This fork ends a robot's forearm and holds the wrist, which bends ±120° about J5. Origin: wrist centre; x right along J5, y forward, z up.
- Wrist: 65 wide at most; fully bent, it reaches 59.4 mm behind J5.
- Forearm neck: face at y −196, Ø84; spigot Ø66.04 × 21; 4 mm dowel at x −37.5, 6 long; four radial M4 at y −186, 12° either side of top and bottom.
- Left: J5 reducer Ø62, x −55 to −37, with an O-ring; J5 plate on the face at x −54, M4 at y/z −50/±19, −150/±14; motor Ø62 at y −111, reaching x 7.
- Right: trunnion seat x 38, pilot Ø43, three M3 on Ø50; leads run to it.
- Covers at x −54 and 41: M3 at 24.7/±24.7, −36/±33.5, −93/±34.5, −150/±34.5.
- On top: hose clamp, M4 at y −110.
- Inside: cable clip for J6's leads and the purge tube, on a face at x 8 that looks right, M4 at y −147, z −18.
- J4 and J5 peak at 34 N m. Solvent spray outside.
- 400 a year.

The two sides have different work, so the fork is lopsided. The left prong is 20 mm thick and carries the reducer in a 62 mm bore with an O-ring groove. The right one steadies the wrist and is 7 mm thick, 4 under the trunnion.

The gap is 68 mm wide, 1.5 mm a side more than the wrist. Its root lies 64 mm behind J5, so the sweeping corners pass with about 4.6 mm to spare.

Behind the gap, windows on both sides open one room for motor and leads; a channel in the thin prong takes the leads on to the trunnion. Such a shape is sand cast in A356 with cores, and only the faces that fit or seal are machined.

The neck's spigot is 0.04 mm larger than its 66 mm bore. The fork is warmed to go on, and so sits without play. The dowel enters a slot that is long toward the axis, so it sets the angle without fighting the spigot. The radial screws are sunk.

The model, in CadQuery:

```python
"""Wrist fork."""

import math
import cadquery as cq

STOCK = 2  # machining stock on cast faces and in cored bores
PRINT = 20  # how far a core stands out of its casting
DRAFT = 0.02  # slope of faces along the pull
ROUND = 3  # of a casting's edges and corners
LEAD_IN = 0.5  # chamfer at the mouth of a bored seat
PITCH = {3: 0.5, 4: 0.7, 5: 0.8, 6: 1, 10: 1.5, 13.16: 1.337}
CLEAR = {3: 3.4, 4: 4.5, 5: 5.5, 6: 6.6, 10: 11}
ZERO_MARK = (3, 1.5)  # diameter and depth of the two holes that line up across each joint at its zero
NECK_D, NECK_END, SPIGOT = 84, -196, (66, 21, 54)  # the neck ends so far from the wrist centre; its spigot: diameter, length, bore
SPIGOT_SCREWS = (-186, (-102, -78, 78, 102))  # y, and angles about J4
SPIGOT_PIN = (4, 12, 75)  # the dowel that clocks the wrist fork on the neck: diameter, length, circle
WRIST_R, FORE_H, FORE_REAR, FORE_CORNER = 38, 80, -180, 20
WRIST_GAP, WRIST_ROOT = 34, -64  # half width and root of the gap between the prongs
BELT_SEAM = -54
CABLE_SEAM = 41
NOSE_SCREWS = [(24.7, -24.7), (24.7, 24.7)]
PRONG_SCREWS = [*NOSE_SCREWS, (-36, -33.5), (-36, 33.5)]
ROOM_SCREWS = [(y, s * 34.5) for y in (-93, -150) for s in (-1, 1)]
FORE_SCREWS = PRONG_SCREWS + ROOM_SCREWS
FORE_ROOM = (-163, -70, 34)  # rear, front and half height of the side windows
J5_PLATE_SCREWS = [(y, s * z) for y, z in ((-50, 19), (-150, 14)) for s in (-1, 1)]
J5_GROOVE = (64.4, 2, -42)
WRIST_CLIP_AT = (8, -147, -18)
FORE_CLAMP = (0, -110)
WRIST_UNIT_OD = 62  # of the flat strain wave reducer
J5_TRUNNION = (26, 43, 57, 50)
J5_WALL = 4
SLOT_PLAY = (1, 0.02)  # of a dowel that only clocks a piece, along and across its slot


def tap_drill(d):
    return round(d - PITCH[d], 1)


def rod(plane, d, z0, z1, points=((0, 0),)):
    """Round rods from z0 to z1 along the normal of a named plane."""
    return cq.Workplane(plane).workplane(offset=z0).pushPoints(points).circle(d / 2).extrude(z1 - z0)


def tapped(d, depth, x, into, points):
    """Blind tapped holes in a side face at x; into is the sign of their direction."""
    thread = rod("YZ", d, x, x + into * depth, points)
    return thread.union(rod("YZ", tap_drill(d), x, x + into * (depth + 3 * PITCH[d]), points))


def fit(d, depth, at, into):
    """A seat bored to H7, with a chamfer at its mouth."""
    at, into = cq.Vector(*at), cq.Vector(*into)
    bore = cq.Solid.makeCylinder(d / 2, depth, at, into)
    mouth = cq.Solid.makeCone(d / 2 + LEAD_IN, d / 2, LEAD_IN, at, into)
    return cq.Workplane(obj=bore.fuse(mouth))


def band(x, discs, inset=0):
    """The outline at x that a band takes round discs (y, z, radius), listed anticlockwise."""
    discs = [(u, v, r - inset) for u, v, r in discs]
    normals = [math.atan2(v1 - v0, u1 - u0) - math.acos((r0 - r1) / math.hypot(u1 - u0, v1 - v0))
               for (u0, v0, r0), (u1, v1, r1) in zip(discs, discs[1:] + discs[:1])]
    outline = cq.Workplane("YZ", origin=(x, 0, 0))
    for i, (u, v, r) in enumerate(discs):
        before = normals[i - 1]
        turn = (normals[i] - before) % (2 * math.pi)
        start, middle, end = [(u + r * math.cos(a), v + r * math.sin(a)) for a in (before, before + turn / 2, before + turn)]
        outline = outline.lineTo(*start) if i else outline.moveTo(*start)
        outline = outline.threePointArc(middle, end)
    return outline.close()


def fore_side(x, inset=0):
    """Side outline of the wrist fork and its covers; its rear corners come forward toward the sides."""
    rear = FORE_REAR + FORE_CORNER + 0.6 * max(abs(x) - WRIST_GAP - 2, 0)
    return band(x, [(rear, FORE_CORNER - FORE_H / 2, FORE_CORNER), (0, 0, WRIST_R), (rear, FORE_H / 2 - FORE_CORNER, FORE_CORNER)], inset)


def wrist_gap():
    return (
        cq.Workplane("XY")
        .box(2 * WRIST_GAP, WRIST_R + PRINT - WRIST_ROOT, FORE_H + 24, centered=(True, False, True))
        .translate((0, WRIST_ROOT, 0))
        .edges("|Z and <Y").fillet(9)
    )


def wrist_fork_skin():
    stations = (BELT_SEAM - STOCK, -WRIST_GAP - 2, 0, WRIST_GAP + 2, CABLE_SEAM + STOCK)
    sections = [fore_side(x, 1.5 * DRAFT * (abs(x) + BELT_SEAM)).val() for x in stations]
    rim = cq.selectors.BoxSelector((-WRIST_GAP - 1, WRIST_ROOT - 1, -FORE_H), (WRIST_GAP + 1, WRIST_R + PRINT, FORE_H), boundingbox=True)
    neck = (
        cq.Workplane("XY")
        .polyline([(0, NECK_END - STOCK), (NECK_D / 2, NECK_END - STOCK), (NECK_D / 2, FORE_REAR),
                   (FORE_H / 2 - 3, FORE_REAR + 32), (0, FORE_REAR + 32)])
        .close()
        .revolve(360, (0, 0, 0), (0, 1, 0))
    )
    return (
        cq.Workplane(obj=cq.Solid.makeLoft(sections, True))
        .cut(wrist_gap())
        .edges(rim).edges("not |Z").fillet(ROUND - 1)
        .union(neck)
    )


def wrist_fork_room():
    """The room inside with its prints."""
    rear, front, h = FORE_ROOM
    channel, (clip_x, *clip) = WRIST_GAP + J5_WALL + STOCK, WRIST_CLIP_AT
    window = (
        cq.Workplane("YZ", origin=(BELT_SEAM - PRINT, (rear + front) / 2, 0))
        .rect(front - rear, 2 * h)
        .extrude(CABLE_SEAM - BELT_SEAM + 2 * PRINT)
        .edges("|X and >Y").fillet(8)
        .edges("|X and <Y").fillet(14)
    )
    plate_bosses = (
        cq.Workplane("YZ", origin=(BELT_SEAM - 2 * PRINT, 0, 0))
        .pushPoints([(y - 7, z) for y, z in J5_PLATE_SCREWS[2:]])
        .slot2D(14 + 11, 11)
        .extrude(2 * PRINT + 16)
    )
    lug = band(clip_x - 8, [(*clip, 5.5), (*ROOM_SCREWS[2], 4.5)]).extrude(8 + STOCK)  # lug of the cable clip
    way = (  # way of J6's leads and the purge tube
        cq.Workplane("YZ", origin=(channel - STOCK, (front - 20) / 2, 0))
        .slot2D(20 - front + 22, 22)
        .extrude(CABLE_SEAM + PRINT - channel + STOCK)
    )
    return (
        window
        .cut(rod("YZ", 10, BELT_SEAM - 2 * PRINT, CABLE_SEAM + 2 * PRINT, ROOM_SCREWS))
        .cut(plate_bosses)
        .union(rod("ZX", SPIGOT[0] - 2 * STOCK, NECK_END - PRINT, NECK_END + SPIGOT[1] + 2))
        .union(rod("ZX", SPIGOT[2] - 8, NECK_END, rear + 16))
        .cut(lug)
        .union(way)
        .union(rod("YZ", J5_TRUNNION[1] - 2 * STOCK, WRIST_GAP - 1, CABLE_SEAM + PRINT))
    )


# casting, with the room inside and the cored seat of the J5 reducer
piece = (
    wrist_fork_skin()
    .cut(wrist_fork_room())
    .cut(rod("YZ", WRIST_UNIT_OD - 2 * STOCK, BELT_SEAM - PRINT, 0))
)

# side faces
piece = (
    piece
    .cut(cq.Workplane("YZ", origin=(CABLE_SEAM, -72, 0)).rect(230, 90).extrude(2 * STOCK))
    .cut(cq.Workplane("YZ", origin=(BELT_SEAM, -72, 0)).rect(230, 90).extrude(-2 * STOCK))
)

# seats of the J5 reducer and trunnion
wall, (_, pilot, flange, pcd) = WRIST_GAP + J5_WALL, J5_TRUNNION
groove, width, groove_x = J5_GROOVE
piece = (
    piece
    .cut(fit(WRIST_UNIT_OD, -BELT_SEAM - WRIST_GAP + 1, (BELT_SEAM, 0, 0), (1, 0, 0)))
    .cut(rod("YZ", groove, groove_x - width / 2, groove_x + width / 2))
    .cut(rod("YZ", flange + 2, CABLE_SEAM, wall))
    .cut(fit(pilot, J5_WALL + 1, (wall, 0, 0), (-1, 0, 0)))
    .cut(cq.Workplane("YZ", origin=(wall, 0, 0)).polarArray(pcd / 2, 0, 360, 3).circle(3 / 2).extrude(-J5_WALL))
)

# cable clip, covers and J5 plate
clip_x, *clip = WRIST_CLIP_AT
piece = (
    piece
    .cut(rod("YZ", 16, clip_x, clip_x + 2 * STOCK, [tuple(clip)]))
    .cut(rod("YZ", 4, clip_x, clip_x - 9, [tuple(clip)]))
    .cut(tapped(3, 7, BELT_SEAM, 1, FORE_SCREWS))
    .cut(tapped(3, 7, CABLE_SEAM, -1, ROOM_SCREWS))
    .cut(rod("YZ", 3, CABLE_SEAM, WRIST_GAP, PRONG_SCREWS))
    .cut(tapped(4, 9.5, BELT_SEAM, 1, J5_PLATE_SCREWS))
)

# end of the neck, with the slot of its dowel
pin, length, pin_pcd = SPIGOT_PIN
piece = (
    piece
    .cut(rod("ZX", NECK_D + 6, NECK_END, NECK_END - 2 * STOCK))
    .cut(fit(SPIGOT[0], SPIGOT[1] + 0.5, (0, NECK_END, 0), (0, 1, 0)))
    .cut(
        cq.Workplane("XZ", origin=(-pin_pcd / 2, NECK_END, 0))
        .slot2D(pin + sum(SLOT_PLAY), pin + SLOT_PLAY[1])
        .extrude(-(length / 2 + 1))
    )
)

# the radial screws between the neck and the wrist fork, countersunk
screw_y, angles = SPIGOT_SCREWS
r, sink, drill = NECK_D / 2, 9 / 2, CLEAR[4] / 2
screw = (
    cq.Workplane("XY")
    .polyline([(r + 0.5, screw_y), (r + 0.5, screw_y + sink), (r, screw_y + sink), (r - 2.25, screw_y + drill),
               (r - 10.5, screw_y + drill), (r - 10.5, screw_y)])
    .close()
    .revolve(360, (0, screw_y, 0), (1, screw_y, 0))
)
for angle in angles:
    piece = piece.cut(screw.rotate((0, 0, 0), (0, 1, 0), angle))

# clamp on top, and the zero mark of the joint
mark_d, mark_depth = ZERO_MARK
piece = (
    piece
    .cut(cq.Workplane("XY", origin=(*FORE_CLAMP, FORE_H / 2)).rect(2 * WRIST_GAP, 16).extrude(2 * STOCK))
    .cut(rod("XY", 4, FORE_H / 2, FORE_H / 2 - 7, [FORE_CLAMP]))
    .cut(rod("XY", mark_d, WRIST_R + 1, WRIST_R + 0.5 - mark_depth, [(-WRIST_GAP - 4.5, 0)]))
)

result = piece
```
